A clamp that grips a timing rod is carried by a swinging crank. The pin between them must be fast in the clamp and turn in the crank.

Measure from the crank's outer face. The crank is 25 thick. Its bronze bush has a 16 bore and runs from 0 to 22 inward; behind it is a recess 25 across and 3 deep. A fixed plate passes 1 mm behind the crank, so nothing may stand out there. The clamp's flat face has an M12 thread 13 deep and should run 0.2 off the crank. The rod's line lies 21.8 beyond that face.

If a fork row jams, the rod pulls with 2600 N across the pin. Normal motion is 64° back and forth, several times a minute, in dust. It is fitted from the recess side, with only that end within reach of a tool. 60 a year.

The clamp overhangs, so the pin bends: 2600 N × 21.8 mm = 57 N m at the clamp's face. On the 16 journal, with 399 mm³, that is 142 MPa, and little more inside the bush. I turn it from 42CrMo4.

The journal is 15.96 across and 22.2 long, 0.2 more than the bush. Its shoulder can therefore be drawn hard against the clamp while the crank stays free. This matters, because the M12 thread must not take the bending alone. On the shoulder's ring, 12 to 15.4 across, about 18 kN of preload keeps the joint closed.

The threaded end is 12.5 long, just short of the hole's bottom: 9.8 of thread, with a relief of 2.7 behind it so that the shoulder seats. It goes in with medium thread locker, so that the crank's swinging can't work it loose.

The head, 24 across and 3 high, lies flush in the recess. An 8 mm hexagon socket, 5 deep, runs on into the journal, so the low head still takes the tightening torque. Zinc plated, with the fits masked.

The model, in OpenSCAD:

```openscad
// Lock pin. z = 0 is the head's underside, 22 inward from the crank's outer face; +z points outward, to the clamp.

$fn = 96;

LEAD = 0.5;
PLAY = 0.04;
PIN_D = 16;
CRANK_T = 25;
PIN_HEAD = [24, 3];
PIN_SINK = [25, 3];
PIN_SOCKET = 8;
END_PLAY = 0.2;
eps = 0.01;

CRANK_BUSH_L = CRANK_T - PIN_SINK[1];
M12_ROOT = 4.7;
PIN_RELIEF = 2.7;
SOCKET_DEPTH = [5, 7];  // the socket and its drilled core
LOCK_PIN = [PIN_D - PLAY, CRANK_BUSH_L + END_PLAY, 12.5];  // diameter, journal, M12 thread with its relief: it turns in the crank's bush


// (radius, height) points, to be revolved about z.
function pin_section(d, journal, thread) =
    let (r = d / 2, end = journal + thread)
    [
        [0, -PIN_HEAD[1]],
        [PIN_HEAD[0] / 2 - LEAD, -PIN_HEAD[1]],
        [PIN_HEAD[0] / 2, LEAD - PIN_HEAD[1]],
        [PIN_HEAD[0] / 2, 0],
        [r, 0],
        [r, journal - 0.3],
        [r - 0.3, journal],
        [M12_ROOT, journal],
        [M12_ROOT, journal + PIN_RELIEF],
        [6, journal + PIN_RELIEF],
        [6, end - 6 + M12_ROOT],
        [M12_ROOT, end],
        [0, end]
    ];


module hexagon(flats, height) {
    cylinder(r = flats / 2 / cos(30), h = height, $fn = 6);
}


module pin(size) {
    difference() {
        rotate_extrude()
            polygon(pin_section(size[0], size[1], size[2]));

        translate([0, 0, -PIN_HEAD[1] - eps]) {
            hexagon(PIN_SOCKET, SOCKET_DEPTH[0] + eps);

            // half a facet round, so that no corner of the core lies on the socket's flats
            rotate(180 / $fn)
                cylinder(d = PIN_SOCKET, h = SOCKET_DEPTH[1] + eps);
        }
    }
}


pin(LOCK_PIN);
```
